The craft's HDPE floats hang from aluminium rails by hollow ears, 40 mm thick over 4.5 mm walls. At each end bolt the ear has a 25 mm hole through both walls. We need a piece that shuts this hole against water and lets the float grow.

Take the hole's axis as datum. A metal sleeve of 16 mm outside diameter runs along it and takes all of the bolt's clamping. The float is located at its middle, so over 35 K this hole shifts up to 1.3 mm fore or aft of the sleeve. Up and down it must stay snug, because the float's lift passes here. Sea water, sun and sand. 320 a year.

The hole opens into a hollow float, so the piece has to become part of the ear. HDPE, the ear's own material, can be welded into both walls. It is a 25 mm round bar sawn to the ear's 40 mm, with a milled slot.

The slot is 16.2 mm high, which leaves the 16 mm sleeve 0.1 mm above and below. It is 19.2 mm long, so the sleeve can move 1.6 mm each way: the 1.3 mm of growth and a little for hole spacing. That leaves 2.9 mm of wall at the slot's ends and 4.4 mm above and below, where the lift presses. The slot must lie fore and aft when the bush is welded in. At 320 a year, bar and a short milling cut are cheaper than a mould.

The part in FreeCAD (millimetres):

```python
"""Slotted bush."""

import FreeCAD as App
import Part
from FreeCAD import Vector

SIDES = (-1, 1)  # fore, aft: the slot's two ends along x
EAR_T = 40
EAR_BUSH_D = 25
FLOAT_SLEEVE_D = 16
EAR_SLOT = 3
EAR_SLOT_WIDTH = FLOAT_SLEEVE_D + 0.2

r = EAR_SLOT_WIDTH / 2
bush = Part.makeCylinder(EAR_BUSH_D / 2, EAR_T, Vector(0, 0, -EAR_T))

edges = []
for s in SIDES:
    x = s * EAR_SLOT / 2
    start, middle, end = Vector(x, -s * r, -EAR_T), Vector(x + s * r, 0, -EAR_T), Vector(x, s * r, -EAR_T)
    edges.append(Part.Arc(start, middle, end).toShape())
    edges.append(Part.LineSegment(end, Vector(-x, s * r, -EAR_T)).toShape())
slot = Part.Face(Part.Wire(edges)).extrude(Vector(0, 0, EAR_T))

result = bush.cut(slot)
Part.show(result)
```
